Electronics stand round the mast on a robot's moving deck, and the half on the elbow side needs a cover. Heights are from the deck; x points to the elbow, y to the rear. Volume: 20 a year.

- It continues a plinth whose outside spans y 15 to 106 and ends at x = 84. The plinth's top is at 14 mm.
- A neighbouring cover ends at x = -20.5.
- Inside: a power board over x 20.5 to 80.5, y 31.5 to 101.5, and two controllers over x -19 to 41, y 25 to 85, up to 58 mm.
- The mast fills x -23 to 17, y 45 to 65. Leads come down beside it as far as x = 36.
- Another controller hangs from 73 mm upward, and a plug under it reaches down to 65 mm over x 24 to 40, y 29 to 41, so the cover must leave toward the elbow.
- Plinth posts with M3 holes end at 19 mm, at (75, 25) and (40, 111.5).

The cover can't be lifted past the controller above it, and that decides the shape: a shell with no wall on the mast side. Its roof has a slot 20.8 mm wide that starts at that open edge and runs to x = 36, so the cover slides off past mast and leads.

At 20 a year it is printed in ABS, roof down, which puts the largest face on the bed. Walls and roof are 2.5 mm. The top at 64 mm leaves 3.5 mm over the controllers and 1 mm under the hanging plug.

The front screw goes down a post inside the corner, in a well that leaves a 6 mm floor under its head. At the rear the board comes within 2 mm of the wall, so that screw sits in a lug outside it. In the print this lug starts 39 mm above the bed and stands out 10 mm from the wall, so it needs support from the bed. The edge at x = -20.1 leaves 0.4 mm to the next cover. A shallow line runs round the shell at 30 mm.

The part in build123d (millimetres):

```python
"""High cover. Over the stepper controllers and the power board; it slides off to the elbow side."""

import functools
from build123d import *

CLEAR = {2: 2.4, 2.5: 2.9, 3: 3.4, 4: 4.5}  # ISO 273
SINK = {2: 4.3, 2.5: 5, 3: 6, 4: 8}  # counterbores for ISO 4762
MAST_X = -3
MAST_Y = 55
MAST_W = 40
MAST_T = 20
BEAM_X = MAST_X - MAST_W / 2
PED_X, PED_Y, PED_LOW, PED_HIGH, PED_WALL, PED_R, PLINTH_H, PED_TIER = (-92, 84), (15, 106), 50, 64, 2.5, 10, 14, 30
PED_POSTS, PED_POST_D, PED_POST_Z, PED_POST_FLOOR = [(-27, 24), (-27, 98), (75, 25), (40, 111.5)], 9, 19, 6
PED_SPLIT, PED_PLAY = BEAM_X + PED_WALL, 0.4  # its two covers part at the step
PORT_END = 36


def both(half):
    return -half, half


def block(xs, ys, zs, mode=Mode.ADD):
    with Locations((xs[0], ys[0], zs[0])):
        Box(xs[1] - xs[0], ys[1] - ys[0], zs[1] - zs[0], align=Align.MIN, mode=mode)


def cut(xs, ys, zs):
    block(xs, ys, zs, Mode.SUBTRACT)


def rounded(xs, ys, z, radius):
    """A rectangle with round corners, at height z."""
    with BuildSketch(Plane.XY.offset(z)) as sketch:
        with Locations((sum(xs) / 2, sum(ys) / 2)):
            RectangleRounded(xs[1] - xs[0], ys[1] - ys[0], radius)
    return sketch.sketch


def post(d, height, places):
    with Locations(*places):
        Cylinder(d / 2, height, align=(Align.CENTER, Align.CENTER, Align.MIN))


def bore(d, depth, places):
    with Locations(*places):
        Cylinder(d / 2, depth, align=(Align.CENTER, Align.CENTER, Align.MAX), mode=Mode.SUBTRACT)


def pedestal_plan(inset, z):
    with BuildSketch(Plane.XY.offset(z)) as plan:
        with Locations((sum(PED_X) / 2, sum(PED_Y) / 2)):
            Rectangle(PED_X[1] - PED_X[0] - 2 * inset, PED_Y[1] - PED_Y[0] - 2 * inset)
        fillet(plan.vertices().group_by(Axis.Y)[0], PED_R - inset)
        fillet(plan.vertices().group_by(Axis.Y)[-1], max(4 - inset, 0.5))
    return plan.sketch


@functools.cache
def pedestal():
    """The shell over the controllers, before it is parted into two covers."""
    with BuildPart() as cover:
        with BuildSketch(Plane.XZ):
            Polygon((PED_X[0], PLINTH_H), (PED_X[1], PLINTH_H), (PED_X[1], PED_HIGH), (BEAM_X, PED_HIGH), (BEAM_X, PED_LOW), (PED_X[0], PED_LOW), align=None)
        extrude(amount=-PED_Y[1])
        extrude(pedestal_plan(0, 0), PED_HIGH, mode=Mode.INTERSECT)
        fillet([e for z in (PED_LOW, PED_HIGH) for e in cover.edges().filter_by_position(Axis.Z, z - 0.1, z + 0.1) if abs(e.center().X - BEAM_X) > 0.1], 2)
        with BuildPart(mode=Mode.SUBTRACT):
            extrude(pedestal_plan(PED_WALL, 0), PED_HIGH - PED_WALL)
            cut((PED_X[0], BEAM_X + PED_WALL), PED_Y, (PED_LOW - PED_WALL, PED_HIGH))
        with BuildPart(mode=Mode.SUBTRACT):  # the line between its two tiers
            extrude(pedestal_plan(-1, PED_TIER), 0.6)
            extrude(pedestal_plan(0.5, PED_TIER), 0.6, mode=Mode.SUBTRACT)
        for x, y in PED_POSTS:
            top = PED_POST_Z + PED_POST_FLOOR if y > PED_Y[1] else PED_HIGH if x > BEAM_X else PED_LOW
            post(PED_POST_D, top - PED_POST_Z, [(x, y, PED_POST_Z)])
            if y > PED_Y[1]:  # a lug outside the rear wall
                block((x - PED_POST_D / 2, x + PED_POST_D / 2), (PED_Y[1] - 1, y), (PED_POST_Z, top))
            else:
                bore(SINK[3], top - PED_POST_Z - PED_POST_FLOOR, [(x, y, top)])
            bore(CLEAR[3], top, [(x, y, top)])
        extrude(rounded((BEAM_X - PED_PLAY, PORT_END), [MAST_Y + y for y in both(MAST_T / 2 + PED_PLAY)], PLINTH_H, 1), PED_HIGH, mode=Mode.SUBTRACT)  # for mast and leads
    return cover.part


with BuildPart() as cover:
    add(pedestal())
    split(bisect_by=Plane.YZ.offset(PED_SPLIT + PED_PLAY), keep=Keep.TOP)

result = cover.part
```
